- Carries most of a tilting screen's weight; friction holds the rest, up to 2 N m.
- The weight asks 8.3 N m with the screen upright and 6.2 with it 25° back.
- Datum: the tilt axis. The spring sits on a 22 mm sleeve, between cheeks 65 mm apart.
- Front leg: 14 mm above the axis, square to the screen, in a 6 mm hole of a plate 73 to 77 mm ahead. The panel begins at 83.
- Rear leg: 28 mm along the axis from the front one, to its right seen from behind the screen, in a 5 mm wide slot of a post's wall, 49.5 to 52.5 mm behind the axis.
- It is fitted slack. A screw 39.5 mm behind the axis then presses the rear leg down through 35°, until it lies level.
- Hidden, dry; 20 a year.

Winding by 35° and tilting by another 25 gives 60° of twist in all. Wire of 4.5 mm on a mean radius of 14, with nearly six turns, has about 0.13 N m per degree. That makes 4.6 N m leaned back and 7.8 upright, and leaves friction 1.6 and 0.5. The highest stress is about 990 MPa, some 60 % of drawn wire's strength.

The coil is 23.5 mm inside. It shrinks by less than 1 mm when wound, so it never grips the sleeve. The pitch of 4.7 leaves 0.2 mm between turns, room for the sixth of a turn that winding adds.

Both legs are 80 mm. The front one passes through its plate and stops 3 mm short of the panel. The slack rear one, tilted up, still reaches 5 mm past the post's wall.

The shape given is the wound one, screen leaned back. Free, the rear leg stands 35° higher.

The model, in CadQuery:

```python
"""Balance spring, drawn wound. The z axis is the tilt axis, with the rear leg at z = 0; x points up and y forward. It is fitted slack. The rear leg runs in the post's slot, under the winding screw; the front leg stands in a hole of the display's frame."""

import math
import cadquery as cq

TILT = 25
BALANCE_WIRE = 4.5
BALANCE_R = 14
BALANCE_PITCH = 4.7
BALANCE_COILS = 6
BALANCE_LEG = 80
BALANCE_ANGLE = 360 * BALANCE_COILS - TILT  # from leg to leg


def balance_wire():
    coil = cq.Wire.makeHelix(
        BALANCE_PITCH, BALANCE_PITCH * BALANCE_ANGLE / 360, BALANCE_R
    ).Edges()[0]
    start, end = coil.startPoint(), coil.endPoint()
    a = math.radians(BALANCE_ANGLE)
    front = cq.Vector(-BALANCE_LEG * math.sin(a), BALANCE_LEG * math.cos(a), 0)
    return cq.Wire.assembleEdges(
        [
            cq.Edge.makeLine(start - cq.Vector(0, BALANCE_LEG, 0), start),
            coil,
            cq.Edge.makeLine(end, end + front),
        ]
    )


spring = (
    cq.Workplane("ZX", origin=(BALANCE_R, -BALANCE_LEG, 0))
    .circle(BALANCE_WIRE / 2)
    .sweep(balance_wire(), transition="transformed")
)

result = spring
```
